Behind a small door low on an indoor robot, users find a main switch, a charging socket and a brake-release button. This part holds all three.

Datum: midway between two M4 threads in the 6 mm floor plate, at its top; x outward through the door, y to the right as seen from outside; z up.
- Threads: y = ±14.
- Clear door opening: y -51 to 35, z 54 to 128.
- The door's lock reaches in to x = 14 above z = 94, around y = -8.
- Switch: M22 thread, 28 mm flange, 38 mm deep behind the panel. Socket: M16, 19 mm flange. Button: M16, 18 mm flange, 4 mm proud.
- Finger load: 50 N inward on any of them.
- Yearly need: 150.

The three devices want a flat, upright face, and the only fixing is in the floor. So the part is an angle of 3 mm DC01 steel, laser cut, bent once and zinc plated.

The face stands at x = -15, which leaves 29 mm to the end of the lock. The foot points outward and takes both screws. The switch and the socket sit side by side at z = 69, 32 mm apart. The button goes above the switch at z = 106.

The head is 68 mm wide to carry two devices, while neck and foot need only 48 mm. Pressing the button with 50 N puts 5.3 Nm on the bend: 5,300 / (48 x 9 / 6) = 74 MPa, and the face gives by about 1 mm.

CAD program (CadQuery, mm):

```python
"""Service panel. Main switch and charging socket below, and above them the button that asks the controller to open the brakes.

Drawn from the foot of its outer face: x = 0 here is x = -15 from the threads; y and z are the same."""

import cadquery as cq

FLOOR = 74  # top of the floor plate; like SWITCH_Z and RELEASE_Z, a height above the ground
SERVICE_T = 3
SWITCH_Z = 143
RELEASE_Z = 180
SWITCH_U = 16
SIDES = (1, -1)

SERVICE_HOLES = [(15, t * 14) for t in SIDES]

low, high = SWITCH_Z - FLOOR, RELEASE_Z - FLOOR

# sheet bent square with an inside radius of one thickness
bracket = (
    cq.Workplane("XZ", origin=(0, 24, 0))
    .moveTo(-SERVICE_T, low)
    .lineTo(-SERVICE_T, 2 * SERVICE_T)
    .tangentArcPoint((SERVICE_T, 0), relative=False)
    .lineTo(22, 0)
    .lineTo(22, SERVICE_T)
    .lineTo(SERVICE_T, SERVICE_T)
    .tangentArcPoint((0, 2 * SERVICE_T), relative=False)
    .lineTo(0, low)
    .close()
    .extrude(48)
)

plate = (
    cq.Workplane("YZ")
    .center(0, (low + high) / 2)
    .rect(68, high - low + 40)
    .extrude(-SERVICE_T)
    .edges("|X")
    .fillet(4)
)

panel = bracket.union(plate)
for t, z, d in ((1, low, 22.3), (-1, low, 16.2), (1, high, 16.2)):
    panel = panel.cut(
        cq.Workplane("YZ").center(t * SWITCH_U, z).circle(d / 2).extrude(-SERVICE_T)
    )
panel = panel.cut(
    cq.Workplane("XY").pushPoints(SERVICE_HOLES).circle(4.5 / 2).extrude(SERVICE_T)
)

result = panel
```
